- Curls a prosthetic finger's end segment as the finger bends at the knuckle.
- Pins: 3 mm, fixed to the knuckle, 4.3 mm from its axis; 2 mm, on the end segment. They are 38.5 mm apart, centre to centre.
- The knuckle's 3 mm axle crosses the link's plane. With the finger fully bent, the line between the two pins passes 2.45 mm from the axle's centre.
- Sideways the link has 1.1 mm, between the knuckle's flank and another flat piece.
- Load: a pull of about 390 N, when a fully curled finger is forced at its tip with the 2.5 N m that the knuckle's drive must hold.
- Rain and hand washing; no lubrication after assembly.
- 600 a year, three to a hand.

The gap allows a flat piece 1 mm thick. A straight bar 2.2 mm wide would reach to 1.35 mm from the axle's centre and foul its 1.5 mm radius. The link therefore has a knee near the root pin, 1.4 mm to the side away from the axle.

The knee costs strength. Under 390 N the 1 x 2.2 section there bears 177 MPa of pull and about 680 of bending, some 850 together. Annealed stainless would straighten, so I cut it from hard-rolled 301 spring strip.

Laser cutting suits a flat shape in a material that is already hard, and the eyes are then reamed in a jig to 3.02 and 2.02 mm. Play in them would show as a loose fingertip. The head round the root eye is 4.8 mm wide and tapers into the knee; the far end is 3.4 wide, which leaves 0.7 of wall round its eye.

CAD program (build123d, mm):

```python
"""Long link."""

import functools
import math
from bisect import bisect
from itertools import accumulate
from build123d import *

KNUCKLE_ANGLE = 10
FIRST = {"long": 38, "short": 30.5}
SECOND = {"long": 30.5, "medium": 26, "short": 22}
FINGER_W, FINGER_H, CURL = 14.8, 16, 20
ROOT_R, ROOT_ANGLE, CRANK_R, CRANK_ANGLE, LINK_W, ROOT_PIN, LINK_PIN, JOINT_PIN, EYE_PLAY = 4.3, 45, 5, -55, 2.2, (3, 3.3), 2, 3, 0.02
KNUCKLE_R = 8.4
KNUCKLE_HALF = 4.3
AXLE_D = 3
LEVER_Y = 4.35
LEVER_T = 1.5
LINK_T = 1
STRAP_R = 2.6
HUB_D = 8
DETENT = (0.35, 0.6)
DETENT_FLANK = 30
DETENT_PRELOAD = 0.3
DETENT_LEG, DETENT_HALF = 24.5, (5.7, 6.1)  # the legs' length, and the hairpin's half width at the noses and at the bend
DETENT_SLOT = [(2.5, 3.6), (22, 1.7, 3.5), (DETENT_LEG, 0, 1.3)]  # one side of the slot between the legs, which tapers to a rounded point
ARCH_RIM = (1.3, 0.35)  # the line round the arch in which a knuckle shows: how far from its edge, and how wide
TIGHT = 0.02  # a dowel's hole is this much under its size
Y = Vector(0, 1, 0)
Z = Vector(0, 0, 1)
PITCH = {2: 0.4, 2.5: 0.45, 3: 0.5, 3.5: 0.6, 4: 0.7, 6: 0.5}  # M6 is the motors' fine thread


def polar(r, angle, centre=(0, 0)):
    return centre[0] + r * math.cos(math.radians(angle)), centre[1] + r * math.sin(math.radians(angle))


def corners(points):
    """The corners of a profile whose points may carry a chamfer."""
    out = []
    for before, point, after in zip(points[-1:] + points[:-1], points, points[1:] + points[:1]):
        if len(point) == 2:
            out.append(point)
        else:
            out += [tuple(p + (q - p) * point[2] / math.dist(point[:2], other[:2]) for p, q in zip(point[:2], other)) for other in (before, after)]
    return out


def profile(points):
    """Half a section through a turned piece."""
    return Face(Wire.make_polygon([(r, 0, z) for r, z in corners(points)]))


def outline(points, plane=Plane.XY):
    """A flat shape whose points may carry a corner radius."""
    area = sum(p[0] * q[1] - p[1] * q[0] for p, q in zip(points, points[1:] + points[:1]))
    face = Face(Wire.make_polygon([p[:2] for p in (points if area > 0 else points[::-1])]))
    for x, y, radius in (p for p in points if len(p) == 3):
        face = face.fillet_2d(radius, [face.vertices().sort_by_distance((x, y, 0))[0]])
    return plane * face


def belt(a, ra, b, rb):
    """Two circles and the tangents between them."""
    way = math.degrees(math.atan2(b[1] - a[1], b[0] - a[0]))
    side = math.degrees(math.acos((ra - rb) / math.dist(a, b)))
    p, q, r, s = polar(ra, way + side, a), polar(ra, way - side, a), polar(rb, way - side, b), polar(rb, way + side, b)
    return Face(Wire([Edge.make_three_point_arc(p, polar(ra, way + 180, a), q), Edge.make_line(q, r), Edge.make_three_point_arc(r, polar(rb, way, b), s), Edge.make_line(s, p)]))


def rounded(width, height, radius, plane):
    return outline([(sx * width / 2, sy * height / 2, radius) for sx, sy in ((1, -1), (1, 1), (-1, 1), (-1, -1))], plane)


def across(face, y0, y1):
    """A side view, drawn in x and z, from y0 to y1."""
    return Solid.extrude(Plane.XZ.offset(-y0) * face, Y * (y1 - y0))


def upright(face, z0, z1):
    return Solid.extrude(Pos(0, 0, z0) * face, Z * (z1 - z0))


def rod(start, way, d, length):
    return Solid.make_cylinder(d / 2, length, Plane(start, z_dir=way))


def axle(at, r, y0, y1):
    return rod((at[0], min(y0, y1), at[1]), Y, 2 * r, abs(y1 - y0))


def block(x0, x1, y0, y1, z0, z1):
    return Solid.make_box(abs(x1 - x0), abs(y1 - y0), abs(z1 - z0), Plane((min(x0, x1), min(y0, y1), min(z0, z1))))


def spun(points, start=(0, 0, 0), way=Z):
    return Plane(start, z_dir=way) * Solid.revolve(profile(points), 360, Axis.Z)


def remove(*solids):
    for solid in solids:
        add(solid, mode=Mode.SUBTRACT)


def hole(at, way, d, depth, tap=0, sink=0, ream=False):
    """A drilled hole; tap is the thread's length, sink the diameter of a countersink."""
    return dict(at=tuple(Vector(at)), way=tuple(Vector(way)), d=d, depth=depth, tap=tap, sink=sink, ream=ream)


def pin_hole(at, d, half):
    """Reamed along y for a dowel."""
    return hole((at[0], -half, at[1]), Y, d - TIGHT, 2 * half + 1, ream=True)


def drill(holes):
    for h in holes:
        r = h["d"] / 2
        core = r - PITCH[h["d"]] / 2 if h["tap"] else r
        mouth = [(h["sink"] / 2, 0), (r, h["sink"] / 2 - r)] if h["sink"] else [(r, 0)]
        thread = [(r, h["tap"]), (core, h["tap"])] if h["tap"] else []
        remove(spun([(0, 0), *mouth, *thread, (core, h["depth"]), (0, h["depth"] + 0.6 * core)], h["at"], h["way"]))


def cross_section(x, y0, y1, z0, z1, n, mid):
    """The outline across X at x: y0 to y1 wide at height mid, z0 to z1 high. n (above, below): 2 an ellipse, 6 nearly square."""
    y, half, edges = (y0 + y1) / 2, (y1 - y0) / 2, []
    for high, power in zip((z1 - mid, z0 - mid), n):
        turns = [k * math.pi / 400 for k in range(401)]
        rise = [abs(math.sin(t)) ** (2 / power) if 0 < k < 400 else 0 for k, t in enumerate(turns)]
        fine = [Vector(x, y + half * math.copysign(abs(math.cos(t)) ** (2 / power), math.cos(t)), mid + high * r) for t, r in zip(turns, rise)]
        run = [0, *accumulate((b - a).length for a, b in zip(fine, fine[1:]))]
        spots = [(bisect(run, s := run[-1] * k / 12) - 1, s) for k in range(1, 12)]
        points = [fine[0], *(fine[i] + (fine[i + 1] - fine[i]) * ((s - run[i]) / (run[i + 1] - run[i])) for i, s in spots), fine[-1]]
        ways = [Vector(0, 0, way * high).normalized() * (run[-1] / 12) for way in (1, -1)]
        edges.append(Edge.make_spline(points, ways, parameters=list(range(13)), scale=False))
    return Wire(edges)


def even(rows, count):
    """Rows at even steps, on curves that pass through the given ones and never overshoot them."""
    steps = [b[0] - a[0] for a, b in zip(rows, rows[1:])]
    rates = [[(v - u) / h for u, v in zip(a, b)] for a, b, h in zip(rows, rows[1:], steps)]
    slopes = [rates[0], *([2 * p * q / (p + q) if p * q > 0 else 0 for p, q in zip(a, b)] for a, b in zip(rates, rates[1:])), rates[-1]]
    for i in range(count):
        s, k = i * sum(steps) / (count - 1), 0
        while k < len(steps) - 1 and s > steps[k]:
            s, k = s - steps[k], k + 1
        t, h = s / steps[k], steps[k]
        yield [(1 + 2 * t) * (1 - t) ** 2 * a + t * (1 - t) ** 2 * h * p + t * t * (3 - 2 * t) * b + t * t * (t - 1) * h * q for a, b, p, q in zip(rows[k], rows[k + 1], slopes[k], slopes[k + 1])]


def sculpt(rows, count, wall=0.0, past=(0, 0), at=Plane.XY):
    """A smooth solid along X through rows (x, y0, y1, z0, z1, n[, mid]). With wall: the room inside it; past lengthens its two ends."""
    rows = [[*r[:5], *(r[5] if isinstance(r[5], tuple) else (r[5], r[5])), r[6] if len(r) > 6 else (r[3] + r[4]) / 2] for r in rows]
    near = [(rows[max(k - 1, 0)], rows[min(k + 1, len(rows) - 1)]) for k in range(len(rows))]
    rows = [[r[0], *(r[i] + wall * math.hypot(1, (b[i] - a[i]) / (b[0] - a[0])) * (1 if i % 2 else -1) for i in range(1, 5)), *r[5:]] for r, (a, b) in zip(rows, near)]
    rows[0][0] -= past[0]
    rows[-1][0] += past[1]
    return Solid.make_loft([at * cross_section(*r[:5], r[5:7], r[7]) for r in even(rows, count)])


ROOT_AT = polar(ROOT_R, ROOT_ANGLE)
HUB_TOP = LEVER_Y + LEVER_T


def wedges(depth, closed=0.0, radius=0.0):
    """The hub's two notches, or the noses that lie in them; closed moves them toward the axis."""
    at_depth = lambda d: (DETENT[1] + (DETENT[0] - d) * math.tan(math.radians(DETENT_FLANK)), HUB_D / 2 - d - closed)
    (x0, y0), (x1, y1), round_by = at_depth(depth), at_depth(-1.5), [radius] if radius else []
    return [Rot(0, 0, turn) * outline([(-x0, y0, *round_by), (x0, y0, *round_by), (x1, y1), (-x1, y1)]) for turn in (0, 180)]


def lever_jaws(play, noses):
    with BuildSketch() as sketch:
        Circle(HUB_D / 2 + play)
        add(noses, mode=Mode.SUBTRACT)
    return sketch.sketch.face()


def finger_jaws():
    return lever_jaws(0.1, wedges(DETENT[0], DETENT_PRELOAD))


def eye(at, d, thickness=LINK_T):
    return hole((*at, thickness), -Z, d + EYE_PLAY, thickness + 1.5, ream=True)


def hairpin_edge(size, play=0.0, lift=0.0):
    """One side of a finger's lever, from the noses to the eye."""
    tip, bend = DETENT_HALF
    return [(-1.8, tip + lift + play), (14, bend + lift / 4 + play), (DETENT_LEG + 1 + play, bend + play), (DETENT_LEG + 5 + play, STRAP_R + play), (FIRST[size] + STRAP_R + play, STRAP_R + play)]


def finger_lever_outline(size):
    half, mouth = [(*p, r) for p, r in zip(hairpin_edge(size), (0.8, 20, 2, 1, 2))], HUB_D / 2 - DETENT[0] - DETENT_PRELOAD - 0.2
    slot = [(-3, mouth), (1.2, mouth), *DETENT_SLOT]
    with BuildSketch() as sketch:
        add(outline([*((x, -y, r) for x, y, r in half), *half[::-1]]))
        add(outline([*((x, -y, *r) for x, y, *r in slot[:-1]), *slot[::-1]]), mode=Mode.SUBTRACT)
    return sketch.sketch.face()


def lever_eye(size):
    return eye((FIRST[size], 0), JOINT_PIN, LEVER_T)


def make_finger_lever(size):
    """A hardened hairpin spring that drives the middle joint's pin, drawn free. Its legs press on the hub, so the motor's torque doesn't stir the noses; they hold 2.5 N m and ride out at 2.9,
    so that a knock spares the teeth and a shut hand can be prised open. Electroless nickel with PTFE in it keeps the friction near 0.1, wet or dry. Bent back, the finger clicks in again."""
    with BuildPart() as lever:
        extrude(finger_lever_outline(size), LEVER_T, dir=Z)
        extrude(finger_jaws(), LEVER_T, dir=Z, mode=Mode.SUBTRACT)
        drill([lever_eye(size)])
    return lever.part


SLOT = KNUCKLE_HALF + 0.2
CRANK_AT = polar(CRANK_R, CRANK_ANGLE + CURL)  # on the second segment
JOINT_R, HOOD_R = 6, 7.3


def link_length(size):
    return math.dist(ROOT_AT, polar(CRANK_R, CRANK_ANGLE, (FIRST[size], 0)))


def linkage(size, angle):
    """The link's two pins as seen from the first segment, and how far the second is bent, at that knuckle angle."""
    root, joint = polar(ROOT_R, ROOT_ANGLE + angle), (FIRST[size], 0)
    span = math.dist(root, joint)
    crank = math.degrees(math.atan2(root[1], root[0] - joint[0]) + math.acos((span ** 2 + CRANK_R ** 2 - link_length(size) ** 2) / (2 * span * CRANK_R))) - 360
    return root, polar(CRANK_R, crank, joint), CURL + CRANK_ANGLE - crank


def link_outline(size):
    end, knee = (link_length(size), 0), (3.6, 1.4)  # the knee clears the knuckle's axle
    with BuildSketch() as sketch:
        add([belt((0, 0), 2.4, knee, LINK_W / 2), belt(knee, LINK_W / 2, end, LINK_W / 2)])
        with Locations(end):
            Circle(1.7)
    return sketch.sketch


def link_eyes(size):
    return [eye((0, 0), ROOT_PIN[0]), eye((link_length(size), 0), LINK_PIN)]


def make_link(size):
    with BuildPart() as link:
        extrude(link_outline(size), LINK_T, dir=Z)
        drill(link_eyes(size))
    return link.part


def strap_outline(size):
    return belt((0, 0), STRAP_R, (FIRST[size], 0), STRAP_R)


def strap_eyes(size):
    return [eye((0, 0), AXLE_D), eye((FIRST[size], 0), JOINT_PIN)]


def make_strap(size):
    """Lies beside the link and takes its reaction from the joint's pin to the axle, so that the nylon segment bears none of it."""
    with BuildPart() as strap:
        extrude(strap_outline(size), LINK_T, dir=Z)
        drill(strap_eyes(size))
    return strap.part


def first_sections(length, grow=0.0):
    rows = [(-8, FINGER_W, FINGER_H, 3.6), (10, FINGER_W, FINGER_H + 0.4, 3.6), (length - 12, FINGER_W, FINGER_H + 0.2, 3.6), (length - 3, FINGER_W, FINGER_H, 3.6), (length + 7, 14.6, 15.6, 3.6)]
    return [rounded(w + 2 * grow, h + 2 * grow, r + grow, Plane.YZ.offset(x)) for x, w, h, r in rows]


def finger_root(grow=0.0):
    half = FINGER_W / 2 + 0.05 + grow
    return spun([(0, -half), (5 + grow, -half), (7.9 + grow, -SLOT), (7.9 + grow, SLOT), (5 + grow, half), (0, half)], way=Y)


def make_first_segment(size):
    length, bed, lever_bed, sleeve = FIRST[size], LEVER_Y + LINK_T + 0.15, HUB_TOP + 0.15, (11.5, FIRST[size] - 7.5)
    core = Solid.make_loft([f.outer_wire() for f in first_sections(length, -0.3)])
    with BuildPart() as segment:
        loft(first_sections(length))
        add(finger_root().fuse(across(belt((length - 14, 0), 8.6, (length, 0), HOOD_R), -9, 9), block(0, length - 14, -9, 9, -9, 9)), mode=Mode.INTERSECT)
        remove(*(block(x - 0.25, x + 0.25, -9, 9, -9, 9) - core for x in sleeve))  # edges of the grip sleeve
        remove(*(block(*span, -0.2, 0.2, 0, 9) - core for span in ((5, sleeve[0]), (sleeve[1], length))))  # the seam that shows beyond them
        arch = lambda grow: upright(belt((-10, 0), SLOT + 0.2 + grow, (KNUCKLE_R + 0.7 - SLOT, 0), SLOT + 0.2 + grow), 5.5, 10)
        remove(arch(0), axle((0, 0), KNUCKLE_R + 0.4, -SLOT, SLOT))  # the knuckle shows in this arch
        remove((arch(sum(ARCH_RIM)) & block(6, 15, -9, 9, 0, 10)) - arch(ARCH_RIM[0]) - core)
        remove(block(-10, 3.5, -bed, lever_bed, -10, 10), block(-10, 15.6, -SLOT, SLOT, -10, 6.2))
        remove(across(outline([(-10, 6), (6, 6), (10, 5.5), (length + 10, 5.5), (length + 10, -10), (length - 7, -10), (length - 7, -6.3), (-10, -6.3)]), -bed, 0.3 - SLOT))  # link
        remove(across(belt((-10, 0), STRAP_R + 0.05, (length, 0), STRAP_R + 0.05), -bed - LINK_T, 0.1 - bed))  # strap
        half = hairpin_edge(size, 0.15, DETENT_PRELOAD + DETENT[0])
        remove(across(outline([*((x, -z) for x, z in half), *half[::-1]]), SLOT - 0.3, lever_bed))  # lever
        mouth = outline([(length, 0), polar(12, 58, (length, 0)), (length + 12, -10), (length - 9.5, -10), (length - JOINT_R, 0)])  # a hood covers the middle joint
        remove(axle((length, 0), JOINT_R + 0.25, -SLOT, SLOT), across(mouth, -SLOT, SLOT), block(17, length, -SLOT, SLOT, -5.5, 5.5))
        pin = linkage(size, KNUCKLE_ANGLE)[1]
        remove(axle((0, 0), AXLE_D / 2 + 0.1, -9, 9), axle((length, 0), JOINT_PIN / 2 + 0.1, -9, 9), axle(pin, LINK_PIN / 2 + 0.15, -9, 0))
    return segment.part


TIP_START = 5
SECOND_HOLES = [pin_hole((0, 0), JOINT_PIN, KNUCKLE_HALF), pin_hole(CRANK_AT, LINK_PIN, KNUCKLE_HALF)]


def second_outline(size):
    """The rubber tip is pulled over its bulb, and can be changed."""
    half = [(0, 4.8), (10, 2.3, 5), (SECOND[size] - 8.5, 3, 6), (SECOND[size] - 4.5, 1.9, 1.8)]
    with BuildSketch() as sketch:
        Circle(JOINT_R)
        add(outline([(0, -5.5), (5.4, -4.9, 2), *((x, -z, *r) for x, z, *r in half[1:]), *half[::-1]]))  # fuller underneath, round the crank pin
        fillet(vertices().filter_by(lambda v: abs(math.hypot(v.X, v.Y) - JOINT_R) < 0.01 and abs(v.Y) > 1), 2.1)
    return sketch.sketch.face()


def make_second_segment(size):
    with BuildPart() as segment:
        add(across(second_outline(size), -KNUCKLE_HALF, KNUCKLE_HALF))
        drill(SECOND_HOLES)
    return segment.part


def tip_body(size):
    length = SECOND[size]
    return sculpt([(TIP_START, -6.6, 6.6, -6.6, 6.6, 2.8), (length / 2 + 2, -6.4, 6.4, -6.4, 6.2, 2.7), (length - 5, -6, 6, -5.6, 5, 2.6), (length - 2, -5.1, 5.1, -4.6, 3.7, 2.5),
                   (length, -3, 3, -2.4, 1.4, 2.3)], 16)


def make_finger_tip(size):
    cheeks = across(belt((0, 0), HOOD_R + 0.4, (0, -9), HOOD_R + 1.3), -9, 9)  # of the first segment, as it bends
    with BuildPart() as tip:
        add(tip_body(size))
        remove(across(second_outline(size), -KNUCKLE_HALF, KNUCKLE_HALF))
        remove(cheeks.cut(*(block(-10, 10, -KNUCKLE_HALF, KNUCKLE_HALF, side * 2, side * 20) for side in (-1, 1))))
    return tip.part


first, second, tip, link, lever, strap = map(functools.cache, (make_first_segment, make_second_segment, make_finger_tip, make_link, make_finger_lever, make_strap))

result = link('long')
```
